- Central body of a hand-held gear puller. It passes the pull from a central screw to three jaw linkages at 120°.
- Datum: the screw's axis, at the level of the pivots.
- Screw: M24 x 3, passing right through. Every millimetre of thread length costs stroke, so stay under 45 mm.
- Pivots: one bolt per linkage, 43 mm from the axis and square to it, with a 12.8 mm shoulder. A flat strap lies on each side, and the straps need parallel guides 15 mm apart. They swing from 11° to 72° off the axis, and their ends sweep 17 mm around the bolt.
- Each jaw's flat edge rocks on the yoke about 85 mm from the axis, 6 mm below to 10 above the pivots. It pushes inwards with 12 kN.
- Loads: 50 kN along the screw, so 16.7 kN down at each pivot, plus 300 N m of twist about each radial line.
- Oily workshop; keep it light.
- 3,000 a year.

Three loaded arms round a threaded boss suit a drop forging in 42CrMo4, hardened and blackened. The screw's axis stands upright in the die, with a flat parting through the arms and 5° of draft.

The boss is 42 mm across and 38 high. Between its countersinks about 33 mm of full thread remains, or 11 turns, and 50 kN presses on the flanks at about 45 MPa.

The arms taper from 38 mm high at the boss to about 23 at the tips, since the bending fades outwards. At 25 mm from the axis the section is about 15 x 37 mm: 16.7 kN x 18 mm / 3,420 mm³ gives 88 MPa, and the twist adds about 140 MPa of shear.

The arms are forged 18 mm wide. From 25 mm outward they are milled to 15 for the straps, with an 8 mm radius left at the root. The pivot holes are 13 mm. The tips end at 86 mm with rounded edges, so the jaws can rock on them.

The part in CadQuery (millimetres):

```python
"""Yoke."""

from math import ceil, hypot, radians, tan
import cadquery as cq

ARMS = (180, 300, 60)  # directions of the three arms
DRAFT, EDGE_R = 5, 2.5  # the forging's draft in degrees, and the radius of its edges
BREAK = 0.5  # chamfer of machined edges
PIVOT_HOLE = 13
THREAD_D, PITCH = 24, 3
THREAD_PLAY = 0.15  # off the screw (6g) and onto the yoke (6H): room for the hardening
BOSS_D, BOSS_H = 42, 38
ARM_TIP, TIP_H = 86, 23
PIVOT_R = 43
ARM_W, CHEEK_FROM = 18, 25  # the arms are forged ARM_W wide; from CHEEK_FROM outward they are milled flat to LEG_T, the thickness of a jaw
PARTING, SEAM_H, SEAM_OUT = -6, 2, 0.4  # the dies' seam, and what trimming leaves of it on the boss
ROOT_R, TIP_R = 8, 5
CORE_D, NUT_D, NUT_FLAT = THREAD_D - PITCH, THREAD_D + THREAD_PLAY, PITCH / 8  # inner thread
MOUTH_D = 26  # its countersinks
LEG_T = 15


def rim(part, crown):
    """The edges between the faces that crown picks and all the others."""
    faces = part.faces().vals()
    flanks = [e for f in faces if not crown(f.normalAt()) for e in f.Edges()]
    return [e for f in faces if crown(f.normalAt()) for e in f.Edges() if any(e.isSame(other) for other in flanks)]


def groove(root, mouth, flat):
    """One right-hand turn of a 60 degree thread groove, between two radii."""
    wide = flat / 2 + abs(mouth - root) * tan(radians(30))
    return (
        cq.Workplane("XZ")
        .polyline([(root, -flat / 2), (mouth, -wide), (mouth, wide), (root, flat / 2)])
        .close()
        .sweep(cq.Wire.makeHelix(PITCH, PITCH, root), isFrenet=True)
    )


def bore(workplane, hole_r, mouth_r, length):
    """A hole along the workplane's y axis, countersunk at 90 degrees from both ends."""
    end = length / 2
    neck = end - (mouth_r - hole_r)
    return (
        workplane
        .polyline([(0, -end), (mouth_r, -end), (hole_r, -neck), (hole_r, neck), (mouth_r, end), (0, end)])
        .close()
        .revolve()
    )


def plan(out=0):
    """The forging's outline at the parting plane, grown outward by out."""
    return (
        cq.Sketch()
        .circle(BOSS_D / 2 + out)
        .parray(ARM_TIP / 2, ARMS[0], 360, len(ARMS))
        .rect(ARM_TIP + 2 * out, ARM_W + 2 * out)
        .reset()
        .clean()
        .vertices()
        .filter(lambda v: hypot(v.X, v.Y) > ARM_TIP + out)
        .fillet(TIP_R + out)
        .reset()
        .vertices()
        .filter(lambda v: abs(hypot(v.X, v.Y) - BOSS_D / 2 - out) < 0.01)
        .fillet(ROOT_R - out)
        .reset()
    )


def yoke_forging():
    parting = (0, 0, PARTING)
    yoke = (
        cq.Workplane("XY", origin=parting)
        .placeSketch(plan())
        .extrude(BOSS_H / 2 - PARTING + 1, taper=DRAFT)
        .mirror("XY", parting, union=True)
    )
    # The arms taper from the boss to their tips
    side = (
        cq.Sketch()
        .polygon([(0, -BOSS_H / 2), (BOSS_D / 2, -BOSS_H / 2), (ARM_TIP + 1, -TIP_H / 2),
                  (ARM_TIP + 1, TIP_H / 2), (BOSS_D / 2, BOSS_H / 2), (0, BOSS_H / 2), (0, -BOSS_H / 2)])
        .vertices(">>X[1]")
        .fillet(ROOT_R)
        .reset()
    )
    yoke = yoke.intersect(cq.Workplane("XZ").placeSketch(side).revolve())
    yoke = yoke.newObject(rim(yoke, lambda normal: abs(normal.z) > 0.9)).fillet(EDGE_R)
    seam = (
        cq.Workplane("XY", origin=parting)
        .placeSketch(plan(SEAM_OUT).circle(PIVOT_R, mode="i"))
        .extrude(SEAM_H / 2, both=True)
    )
    return yoke.union(seam)


yoke = yoke_forging()

# Flat cheeks guide the straps
cheeks = (
    cq.Workplane("XY", origin=(CHEEK_FROM + ARM_TIP / 2, 0, 0))
    .rarray(1, LEG_T + 2 * ROOT_R, 1, 2)
    .slot2D(ARM_TIP + 2 * ROOT_R, 2 * ROOT_R)
    .extrude(BOSS_H, both=True)
)
pivot = bore(cq.Workplane("XY", origin=(PIVOT_R, 0, 0)), PIVOT_HOLE / 2, PIVOT_HOLE / 2 + BREAK, LEG_T)
for arm in ARMS:
    yoke = yoke.cut(cheeks.rotate((0, 0, 0), (0, 0, 1), arm))
    yoke = yoke.cut(pivot.rotate((0, 0, 0), (0, 0, 1), arm))

yoke = yoke.cut(bore(cq.Workplane("XZ"), CORE_D / 2, MOUTH_D / 2, BOSS_H))
turns = ceil((BOSS_H + PITCH) / 2 / PITCH)
turn = groove(NUT_D / 2, CORE_D / 2 - 0.1, NUT_FLAT)
thread = turn.newObject([turn.val().moved(cq.Location((0, 0, n * PITCH))) for n in range(-turns, turns)])

result = yoke.cut(thread)
```
